Wanted: the sliding bolt that locks a prosthetic wrist against bending. Datum is the hinge axis at mid-width; y runs along it toward the release button.

The bolt slides along y in a groove 2.8 mm high, 15 to 20.5 mm behind the axis. A window in front of the groove opens to the hinged barrel, radius 11. The barrel has four radial slots with floors at radius 8.6. Each is 2.8 wide up to y = -9.1, then closes by 4 degrees on each flank to y = -5.3. Below y = -9.9 the barrel is cut free.

A button, from y = 17 outward, pushes the bolt 4.5 mm toward -y. A spring, 4.4 mm inside, returns it; it lies between y = 6.3 and 17, centred 16.6 mm behind the axis. The locked hand must have no play and loads the bolt with 580 N at radius 10. 300 a year.

The bolt is a flat plate of 420 steel, 2.79 mm thick. It is cut by laser and hardened to 48 HRC. Then its faces are ground to fit its own groove with 0.01 mm to spare at most, and its tooth is ground to size.

Its tooth is 4 mm wide and ends at radius 8.9, short of the slot's floor. From y = -8.8 its flanks close at the slots' own 4 degrees, so the spring seats it in the slot without play. The angle is small enough to lock by friction. After 4.5 mm of travel the tooth stands 0.4 mm clear of the barrel's slots.

The wedge takes up no play in the groove. There a running fit's 0.04 mm, 20 mm behind the axis, would let the locked hand rock by 0.11 degrees, or 0.3 mm at fingertips 160 mm away. The bolt's closer fit leaves 0.08 mm at the fingertips, as near to none as a sliding bolt comes.

From 12.2 mm behind the axis forward, the tooth is only 2.76 mm thick. At 2.79 mm, a barrel slot cut 0.02 mm narrower than the groove would catch it before its flanks seat.

The bolt's edges at y = -9.8, and the tooth's at y = -5.8, are broken by 0.15 mm. Left sharp, they would meet the window's round ends 0.1 mm early: the bolt would stop short of its 4.5 mm travel, and the wedge would lose as much of its travel for wear.

580 N acts about 2.25 mm in front of the wedge's root, where the section modulus is 4.3 mm³: 300 MPa, easy for this steel.

The stem is 2.9 mm wide, so its diagonal of 4.0 passes inside the spring. A small round relief beside the tooth clears the inside corner.

CAD program (build123d, mm):

```python
"""Lock plate."""

import math
from build123d import *

PX = (1, 0, 0)


def polar(radius, angle, centre=(0, 0)):
    return centre[0] + radius * math.cos(math.radians(angle)), centre[1] + radius * math.sin(math.radians(angle))


RUN = 0.04
LOCK_FIT = 0.01  # at most: the faces are ground to fit their own groove
BODY_BACK = -20.5
BODY_FRONT = -12.5
LOCK_SLOT = 2.8
LOCK_PLAY = 0.15
LOCK_T = LOCK_SLOT - LOCK_FIT
TOOTH_T = LOCK_SLOT - RUN  # where the tooth enters the barrel's slots
LOCK_EDGE = 0.15
WEDGE_ANGLE = 4
WEDGE_START = -8.8
WEDGE_ROOT = BODY_FRONT + 0.3
TOOTH_Y = (-9.8, -5.8)
TOOTH_TIP = 8.9
SLOT_Y = -5.3
GROOVE_FLOOR = -15
LOCK_SEAT = 6.3
STEM_X = -16.6
STEM_W = 2.9
BUTTON_Y = 17


def across(x):
    return Plane.YZ.offset(x)


def span(x, y, mode=Mode.ADD):
    """A rectangle between two x and two y."""
    with Locations((sum(x) / 2, sum(y) / 2)):
        Rectangle(abs(x[1] - x[0]), abs(y[1] - y[0]), mode=mode)


def discs(radius, *centres, mode=Mode.ADD):
    with Locations(*centres):
        Circle(radius, mode=mode)


def corners(sketch, inside):
    """The inside or the outside corners of a sketch; tangent points are neither."""
    face = sketch.faces()[0]
    filled = lambda v: sum(face.is_inside((*polar(0.05, 15 * k + 4, (v.X, v.Y)), 0)) for k in range(24))
    return [v for v in sketch.vertices() if (filled(v) > 13 if inside else filled(v) < 11)]


def wedge_half(y):
    """Half the thickness of the lock's tooth, and half the width of its slots."""
    return TOOTH_T / 2 - (y - WEDGE_START) * math.tan(math.radians(WEDGE_ANGLE))


stock = 0.0

back, front, stem = BODY_BACK + LOCK_PLAY, GROOVE_FLOOR - LOCK_PLAY, (STEM_X - STEM_W / 2, STEM_X + STEM_W / 2)
with BuildPart() as plate:
    with BuildSketch() as outline:
        span((back, front), (TOOTH_Y[0], LOCK_SEAT - 1))
        span((back, -TOOTH_TIP), TOOTH_Y)
        span(stem, (0, BUTTON_Y + 4))
        discs(0.8, (front, TOOTH_Y[1] + 0.8), mode=Mode.SUBTRACT)
        fillet(corners(outline, inside=True), 0.5)
    extrude(amount=LOCK_T / 2 + stock, both=True)
    if not stock:
        with BuildSketch(across(WEDGE_ROOT)):  # faces of the tooth and flanks of the wedge
            for sense in (1, -1):
                Polygon((TOOTH_Y[0] - 1, sense * TOOTH_T / 2), (WEDGE_START, sense * TOOTH_T / 2), (SLOT_Y, sense * wedge_half(SLOT_Y)),
                        (SLOT_Y, sense * LOCK_T), (TOOTH_Y[0] - 1, sense * LOCK_T), align=None)
        extrude(amount=5, dir=PX, mode=Mode.SUBTRACT)
        for x, y, c in ((back, TOOTH_Y[0], LOCK_EDGE), (front, TOOTH_Y[1], -LOCK_EDGE)):  # broken edges, clear of the window's round ends
            with BuildSketch(across(x)):
                for sense in (1, -1):
                    Polygon((y - c, sense * (LOCK_T / 2 - 2 * LOCK_EDGE)), (y + 2 * c, sense * (LOCK_T / 2 + LOCK_EDGE)),
                            (y - c, sense * (LOCK_T / 2 + LOCK_EDGE)), align=None)
            extrude(amount=12, dir=PX, mode=Mode.SUBTRACT)

result = plate.part
```
